The drive inside a pedestal is reached through a window 300 mm wide and 110 high in a 10 mm steel wall. We need a cover for it that also lets in two 5 mm switch cables through M12 glands, and a 10 mm cable and a 10 mm hose through M25 glands. M6 threads in the wall lie at (±163, ±68) from the window's centre. The cover sees dust and welding spatter but no load, and 20 are made a year.

Putting the glands in the cover rather than the wall lets the fitter tighten their nuts on the bench, before the cover goes on.

It is a flat 3 mm plate of S235, laser cut and powder coated. At 350 by 160 mm it laps the window by 25 mm on every side and leaves 12 mm from each screw's centre to the edge. The four screw holes are 6.6 mm.

The glands stand in one row on the middle line, 70 mm apart, so all their nuts fall inside the window and a spanner fits between them. The holes are 12.4 and 25.4 mm, 0.4 over the threads, and the glands' own nuts hold them. Plain holes need no tapping in thin plate.

The model, in build123d:

```python
"""Service lid."""

import math
from typing import NamedTuple
from build123d import *

PITCH = {3: 0.5, 4: 0.7, 5: 0.8, 6: 1, 8: 1.25, 10: 1.5, 12: 1.75, 16: 2}  # ISO 261 coarse
CLEAR = {3: 3.4, 4: 4.5, 5: 5.5, 6: 6.6, 8: 9, 10: 11, 12: 13.5, 16: 17.5}  # ISO 273 medium
PORT = (8, 1, 11)  # for grease, M8 x 1: thread, pitch, depth of the thread
RIVET_NUT = {4: (6, 12, 6), 6: (9, 16, 8), 8: (11, 19, 10), 10: (13, 23, 12)}  # with a flush head: hole, length, length of the thread
UP = (Align.CENTER, Align.CENTER, Align.MIN)
PZ = (0, 0, 1)
SIDES = (-1, 1)
CENTRE = [(0, 0)]


class Holes(NamedTuple):
    """Like holes that go into a plane, against its normal. kind: through, flat, reamed, reamed blind, reamed to the point, tapped, tapped through, port or rivet nut."""
    plane: Plane
    spots: list
    d: float
    depth: float
    kind: str = "through"


def level(z):
    return Plane.XY.offset(z)


def corners(dx, dy, x=0.0, y=0.0):
    return [(x + i * dx / 2, y + j * dy / 2) for i in SIDES for j in SIDES]


def rectangle(x0, y0, x1, y1):
    return [(x0, y0), (x1, y0), (x1, y1), (x0, y1)]


def centred(w, h):
    return rectangle(-w / 2, -h / 2, w / 2, h / 2)


def outline(points, plane=Plane.XY, radius=0.0):
    """A sketch through the points, with rounded corners if a radius is given."""
    with BuildSketch(plane) as sketch:
        with BuildLine():
            Polyline(*points, close=True)
        make_face()
        if radius:
            fillet(sketch.vertices(), radius)
    return sketch.sketch


def round_bar(d, z0, z1, plane=Plane.XY, spots=CENTRE, mode=Mode.ADD):
    with Locations(*[plane.location * Pos(x, y, z0) for x, y in spots]):
        Cylinder(d / 2, z1 - z0, align=UP, mode=mode)


def drill(*groups):
    """Cuts the holes. A blind thread or reamed hole has its drill's run-out under it."""
    for h in groups:
        round_bar(RIVET_NUT[h.d][0] if h.kind == "rivet nut" else h.d, -h.depth, 0, h.plane, h.spots, Mode.SUBTRACT)
        if h.kind == "port":
            round_bar(PORT[0], -PORT[2], 0, h.plane, h.spots, Mode.SUBTRACT)
        if h.kind == "tapped":
            round_bar(tap_drill(h.d), -h.depth - 2 * PITCH[h.d], -h.depth, h.plane, h.spots, Mode.SUBTRACT)
        if h.kind == "reamed blind":
            round_bar(ream_drill(h.d), -h.depth - 1, -h.depth, h.plane, h.spots, Mode.SUBTRACT)


def tap_drill(m):
    return round(m - PITCH[m] + 0.01, 1)


def ream_drill(d):
    return round(d - 0.2, 1) if d < 13 else math.floor(d) - 0.5


def plate(points, t, *holes, radius=0.0):
    """A flat piece on z = 0, cut to the points."""
    with BuildPart() as flat:
        extrude(outline(points, radius=radius), amount=t, dir=PZ)
        drill(*holes)
    return flat.part


def through(t, spots, d):
    return Holes(level(t), spots, d, t)


def tapped(t, spots, m):
    return Holes(level(t), spots, m, t, "tapped through")


PEDESTAL_WALL = 10
SERVICE_Z = 175
SERVICE_LID = (350, 160, 3)
SERVICE_TAPS = tapped(PEDESTAL_WALL, corners(326, 136, 0, SERVICE_Z), 6)
SERVICE_GLANDS = [(x, 0) for x in range(-105, 106, 70)]
SERVICE_THREADS = {12: SERVICE_GLANDS[:2], 25: SERVICE_GLANDS[2:]}  # the glands of the station switches, and those of the table's cable and hose

w, h, t = SERVICE_LID

result = plate(centred(w, h), t, through(t, [(x, y - SERVICE_Z) for x, y in SERVICE_TAPS.spots], CLEAR[6]), *[through(t, spots, m + 0.4) for m, spots in SERVICE_THREADS.items()], radius=8)
```
